The focusing lens of a laser cutter needs a tube that slides up and down in the head. Datum is the tube's lower end.

The sleeve around it has a 24 mm bore, and its lowest 19.5 mm is a split collar that grips the tube. The collar's lower edge stands at 30 mm when the tube is fully down and at 0 when it is fully up. With the tube up, the sideways laser beam passes from 73 mm.

A nozzle screws into the lower end, M21 x 0.75, 6 mm deep; its tip is 30 mm below. The lens is 20 mm across, 2 mm thick, with 50.8 mm focal length, and must focus 3 to 8 mm below the tip. A 6 mm long ring of the same thread holds it from below, over an O-ring squeezed to 1.2 mm. 300 a year.

Fully down, the collar grips between 30 and 49.5 mm, so the tube must be longer than that. At 60 mm it fills the collar with 10.5 mm to spare, and fully up it still ends 13 mm below the beam.

The lens rests against a shoulder 17 mm up. Its middle is then 16 + 30 = 46 mm from the nozzle's tip, and the focus falls 4.8 mm below it. Nozzle, ring, O-ring and lens take 15.2 mm of the 17 mm, so ring and nozzle never meet.

Above the shoulder the bore is 17 mm, which leaves a 1.5 mm seat round the lens. One M21 x 0.75 thread, 14.8 mm long, serves both ring and nozzle. The wall outside it is 1.5 mm.

The outside is 23.94 mm, for a close slide in the 24 mm sleeve. The tube is turned from 6061 bar in one chucking, so that shoulder, thread and outside share one axis and the lens sits square.

The model, in FreeCAD:

```python
"""Lens tube. Zero at its lower end; the 20 mm lens goes up against the shoulder."""

import FreeCAD as App
import Part
from FreeCAD import Vector

FINE_PITCH = 0.75
LENS_TUBE_D = 24
LENS_TUBE_BORE = 17
LENS_TUBE_L = 60
LENS_SEAT = 17
LENS_THREAD = 21
LENS_THREAD_L = 14.8


def turned(points):
    """Revolves (radius, z) about Z."""
    outline = Part.makePolygon([Vector(x, 0, z) for x, z in points + points[:1]])
    return Part.Face(outline).revolve(Vector(0, 0, 0), Vector(0, 0, 1), 360)


r, core = LENS_TUBE_D / 2 - 0.03, (LENS_THREAD - FINE_PITCH) / 2
result = turned([(LENS_THREAD / 2, 0), (r, 0), (r, LENS_TUBE_L - 0.6), (r - 0.6, LENS_TUBE_L), (LENS_TUBE_BORE / 2, LENS_TUBE_L), (LENS_TUBE_BORE / 2, LENS_SEAT), (core, LENS_SEAT),
                 (core, LENS_THREAD_L), (LENS_THREAD / 2, LENS_THREAD_L)])

Part.show(result)
```
